A 3.4 mm cable runs along the inner face of an exoskeleton's waist frame, round each rear corner, and needs protection from the padding there. The frame is a smooth strip 36 mm high whose inner face bends through 90° at a radius of 78 mm, with the cable at mid-height; no holes may be added to it. The padding's stiff backing lies 7.5 mm from that face. Past the rear end of the bend the face runs straight, and the edge of a back pack stands 24 mm along it, or from 16 at the narrowest setting to 56 at the widest. The part sees sweat and light pressure. Left and right corners are mirror images, each device has one of each, and 1,200 covers are needed a year from a mould without sliding cores.

With no holes allowed in the frame, the cover is a shallow channel stuck on with double-sided tape. It is moulded in PC-ABS and is symmetric about its mid-height, so one mould serves both corners.

It stands 5.2 mm off the frame. The 1.4 mm roof leaves 3.8 mm inside for the 3.4 mm cable, and 2.3 mm remains to the padding's backing. It follows the full 90° bend and 12 mm of the straight, which keeps it 4 mm from the pack at the narrowest setting. At the widest, 44 mm of cable lies bare between cover and pack; a cover long enough to shut that gap would strike the pack at the narrowest.

The mould opens along the middle of the bend, so the top and bottom flanks would lie along the pull if they were square. They lean in instead, from 24 mm wide at the frame to about 18 at the roof, and release freely. Both ends are open for the cable.

The part in CadQuery (millimetres):

```python
"""Cable cover."""

import cadquery as cq

POD_X = 175  # wearer's middle to the inner face of the hip drive's housing
BAND_Z = 6  # from there out to the frame's inner face
BAND_R = 78
BEND_X = POD_X + BAND_Z - BAND_R
WIDTH_STEP = 8
COVER_W, COVER_H, COVER_WALL, COVER_FROM = 24, 5.2, 1.4, 83 + WIDTH_STEP  # cable cover


def cover_body(inset=0.0, longer=0.0):
    """Round the frame's corner, which is the z axis: from +x to -y, then straight toward the pack."""
    face, back, half = BAND_R + (1 if inset else 0), BAND_R - COVER_H + inset, COVER_W / 2 - 1.6 * inset
    face_half = half + 0.6 * (face - BAND_R)
    back_half = half - 0.6 * (BAND_R - back)
    section = [(face, -face_half), (face, face_half), (back, back_half), (back, -back_half)]

    bend = cq.Workplane("XZ").polyline(section).close().revolve(90, (0, 0, 0), (0, -1, 0))
    straight = (
        cq.Workplane("YZ")
        .polyline([(-r, z) for r, z in section])
        .close()
        .extrude(-(BEND_X - COVER_FROM + longer))
    )
    body = bend.union(straight)
    if longer:
        body = body.union(cq.Workplane("XZ").polyline(section).close().extrude(-longer))
    return body


def make_cable_cover():
    return cover_body().cut(cover_body(COVER_WALL, 1))


result = make_cable_cover()
```
